- One of four equal legs of a round outdoor table, 900 mm across. Heights from the floor, radii from the table's axis.
- Top joint: a steel plate, upper face at 694.8 mm, from radius 424 to 448, with an M6 screw from below at radius 433. The leg's end must stop short of radius 445 and fit a mouth 39 wide and 12 high. The screw's press-in nut needs a bare 8.7 mm hole.
- Glass: underside at 711.3 mm. It rests on a rubber bumper, 3 mm high when squeezed, with a stem for a 6 mm hole at radius 332.
- Two ties inside the legs, at heights 327 and 609: pads touch the leg at radius 220, with radial M6 bolts.
- The foot touches the floor near radius 430, through a bought plastic plug in the tube's end. The plug's sole is 5 mm thick, its edge rounded to 4 mm.
- Knee room: nothing beyond radius 300 between heights 350 and 600.
- 250 N down on the table's edge above the leg; no yield at 1.5 times.
- 200,000 a year, packed flat.

The foot and the top joint lie far out, while the knee room pushes the middle in. A single bent tube connects them: arm, upright at radius 232, slope, and a short shin. All bends lie in one plane, so the leg packs flat, and share a 75 mm radius, so one die makes them.

The edge load acts 218 mm outside the upright, 54.5 Nm. In 24 x 1.5 mm S235 tube, the weakest section is at the 6.5 mm bolt holes: 146 MPa, and 219 MPa at 1.5 times the load. A 1 mm wall would reach 306 MPa and yield.

The last 21 mm of the arm is pressed flat, 37 mm wide and 3 mm thick, to lie on the plate and take the nut. It runs out to the round tube over 29 mm.

Holes are drilled in a jig after bending. The leg is powder coated, with the nut's hole and seat masked, since the coat would make the hole too small.

The part in CadQuery (millimetres):

```python
"""Leg."""

from math import cos, pi, radians, sin
import cadquery as cq

HEIGHT = 720
RIM_WALL = 1.5
GLASS_T = 5
CUSHION_TOP = 3
CUSHION_SQUEEZE = 0.8
GLASS_TOP = HEIGHT - RIM_WALL - CUSHION_TOP + CUSHION_SQUEEZE
GLASS_Z = GLASS_TOP - GLASS_T
LEG_D = 24
LEG_WALL = 1.5
LEG_BEND_R = 75
UPRIGHT_R = 232
FOOT_R = 440
KNEE_Z = 272  # where the upright's line meets the slope's
SLOPE, FOOT_LEAN = 51, 5  # from the vertical
BUMPER_AT = 332
BUMPER_GAP = 3  # between arm and glass
ARM_Z = GLASS_Z - BUMPER_GAP - LEG_D / 2
ARM_END = 442
FLAT_L = 21  # the arm's end is pressed flat
FLAT_T = 2 * LEG_WALL
FLAT_W = pi * (LEG_D - LEG_WALL) / 2 + LEG_WALL
FLAT_RUN_OUT = 1.2 * LEG_D
LOWER_Z, UPPER_Z = 327, 609
BOLT_HOLE = 6.5
ARM_SCREW_AT = 433
CLINCH_HOLE = 8.7
BUMPER_STEM = 6
FOOT_H, FOOT_EDGE_R = 5, 4


def leg_corners():
    """The leg's centre line, from the arm's end to the foot plug; x outward from the upright, z from the floor."""
    lean, slope = radians(FOOT_LEAN), radians(SLOPE)
    sole = cq.Vector(FOOT_R - UPRIGHT_R, 0, (LEG_D / 2 - FOOT_EDGE_R) * sin(lean) + FOOT_EDGE_R * (1 - cos(lean)))
    up = cq.Vector(-sin(lean), 0, cos(lean))
    shin = (sole.x * cos(slope) - (KNEE_Z - sole.z) * sin(slope)) / sin(lean - slope)
    return [
        cq.Vector(ARM_END - UPRIGHT_R, 0, ARM_Z),
        cq.Vector(0, 0, ARM_Z),
        cq.Vector(0, 0, KNEE_Z),
        sole + up * shin,
        sole + up * FOOT_H,
    ]


tip, *corners = leg_corners()
flat_root = tip - cq.Vector(FLAT_L, 0, 0)
tube_end = flat_root - cq.Vector(FLAT_RUN_OUT, 0, 0)


def run_out(inset):
    """From flat to round."""
    return (
        cq.Workplane("YZ", origin=flat_root)
        .slot2D(FLAT_W - 2 * inset, max(FLAT_T - 2 * inset, 0.05))
        .workplane(offset=-FLAT_RUN_OUT)
        .circle(LEG_D / 2 - inset)
        .loft()
    )


path = cq.Wire.makePolygon([tube_end, *corners]).fillet(LEG_BEND_R)
leg = (
    cq.Workplane("YZ", origin=tube_end)
    .circle(LEG_D / 2)
    .circle(LEG_D / 2 - LEG_WALL)
    .sweep(path)
)
flat = cq.Workplane("YZ", origin=flat_root).slot2D(FLAT_W, FLAT_T).extrude(FLAT_L)
leg = leg.union(flat).union(run_out(0)).cut(run_out(LEG_WALL))

bolt_holes = (
    cq.Workplane("YZ")
    .pushPoints([(0, LOWER_Z), (0, UPPER_Z)])
    .circle(BOLT_HOLE / 2)
    .extrude(LEG_D, both=True)
)
clinch_hole = (
    cq.Workplane("XY", origin=(ARM_SCREW_AT - UPRIGHT_R, 0, ARM_Z))
    .circle(CLINCH_HOLE / 2)
    .extrude(LEG_D / 2, both=True)
)
bumper_hole = (
    cq.Workplane("XY", origin=(BUMPER_AT - UPRIGHT_R, 0, ARM_Z))
    .circle(BUMPER_STEM / 2)
    .extrude(LEG_D)
)

result = leg.cut(bolt_holes).cut(clinch_hole).cut(bumper_hole)
```
